- Fixed half of a coolant union: it closes against a turning seal ring when coolant flows and stands 0.4 mm off it when the spindle runs dry.
- Distances run rearwards from the turning ring's face.
- It carries a bonded seal ring, 7 x 11 x 4.
- Union body: 22 bore with its floor at 20, then a 10 bore from 21 to 33.5, where coolant enters at up to 50 bar.
- Return spring, 12 N, pushing rearwards: 21.5 outside, 18.7 inside, from 3 to 13 in the open position. A retaining ring, 18.6 inside, holds its front end.
- An M4 guide screw on top at 16 ends 8 mm from the axis and must stop the plunger turning.
- Make 300 a year.

Pressure has to beat the spring without crushing the faces, and the stem diameter sets that balance. Coolant pushes forwards on a 10 mm stem, 78.5 mm². Between the faces it pushes back on the 7 mm bore and about half the ring, 66.8 mm². The difference, 11.7 mm², gives 12 N at 10 bar, just the spring's force, and 47 N net at 50 bar.

With the faces apart that balance doesn't exist yet. A 3 mm orifice at the rear of the 5 mm bore makes the pressure drop that starts the plunger moving.

It is turned from stainless 303. The front is 14 across, inside spring and retaining ring. A flange 21.7 across and 7 long guides it in the bore, takes the spring and stops on the floor in the open position. A keyway 4.2 wide through the flange straddles the guide screw. The stem, 9.96 across, has an O-ring groove near its end.

The model, in FreeCAD:

```python
"""Seal plunger.

z runs rearwards from its front end, which lies 1.9 behind the turning ring's face in the open position.
"""

import FreeCAD as App
import Part
from FreeCAD import Vector

BACK_Z = 306
SEAL_Z = 354
BACK_T = 15
PAD_H = 6
SLIP = 0.04
PLUNGER_D = 10
PLUNGER_L = 30
PLUNGER_FLOOR = 47
PLUNGER_FLANGE = 7
SPRING_BORE = 22
LIFT_OFF = 0.4
FACE_RING = (7, 11, 4)
FACE_SEAT = 2.5
FACE_HOLDER_D = 15
BACK_L = BACK_T + PAD_H
UNION_Z = BACK_Z + BACK_L
PLUNGER_Z = SEAL_Z + LIFT_OFF + FACE_RING[2] - FACE_SEAT


def chamfered(rows):
    """The corners (radius, z) of a turned outline."""
    corners, points = [Vector(0, row[0] / 2, row[1]) for row in rows], []
    for k, (corner, row) in enumerate(zip(corners, rows)):
        sides = corners[k - 1], corners[(k + 1) % len(rows)]
        points += [corner + (side - corner).normalize() * row[2] for side in sides] if row[2:] else [corner]
    return points


def turned(rows):
    """Revolves the half section inside a closed outline."""
    points = chamfered(rows)
    section = Part.Face(Part.makePolygon(points + points[:1]))
    return Part.makeSolid(section.revolve(Vector(0, 0, 0), Vector(0, 0, 1), 360))


BORE_D = 5
FACE_BORE = FACE_RING[1] + 0.1
PLUNGER_BACK, ORIFICE = UNION_Z + PLUNGER_FLOOR - PLUNGER_Z, 3  # the spring parts the faces; the pressure drop in the orifice shuts them
PLUNGER_OUT = [(FACE_HOLDER_D - 1, 0, 0.5), (FACE_HOLDER_D - 1, PLUNGER_BACK - PLUNGER_FLANGE), (SPRING_BORE - 0.3, PLUNGER_BACK - PLUNGER_FLANGE, 0.2),
               (SPRING_BORE - 0.3, PLUNGER_BACK, 0.5), (PLUNGER_D - SLIP, PLUNGER_BACK), (PLUNGER_D - SLIP, PLUNGER_L, 0.3)]
PLUNGER_IN = [(FACE_BORE, 0), (FACE_BORE, FACE_SEAT), (BORE_D, FACE_SEAT), (BORE_D, PLUNGER_L - 4), (ORIFICE, PLUNGER_L - 4), (ORIFICE, PLUNGER_L)]
PLUNGER_SEAL = (PLUNGER_D, PLUNGER_D - 1.7, PLUNGER_L - 2.5, 1.4)  # two diameters, its middle and its width
KEYWAY_W, KEYWAY_R = 4.2, 7.6

mouth, root, z, width = PLUNGER_SEAL
groove = turned([(root, z - width / 2), (mouth, z - width / 2), (mouth, z + width / 2), (root, z + width / 2)])
keyway = Part.makeBox(KEYWAY_W, SPRING_BORE, PLUNGER_L, Vector(-KEYWAY_W / 2, KEYWAY_R, 0))
plunger = turned(PLUNGER_OUT + PLUNGER_IN[::-1]).cut(groove).cut(keyway)

result = plunger
Part.show(result)
```
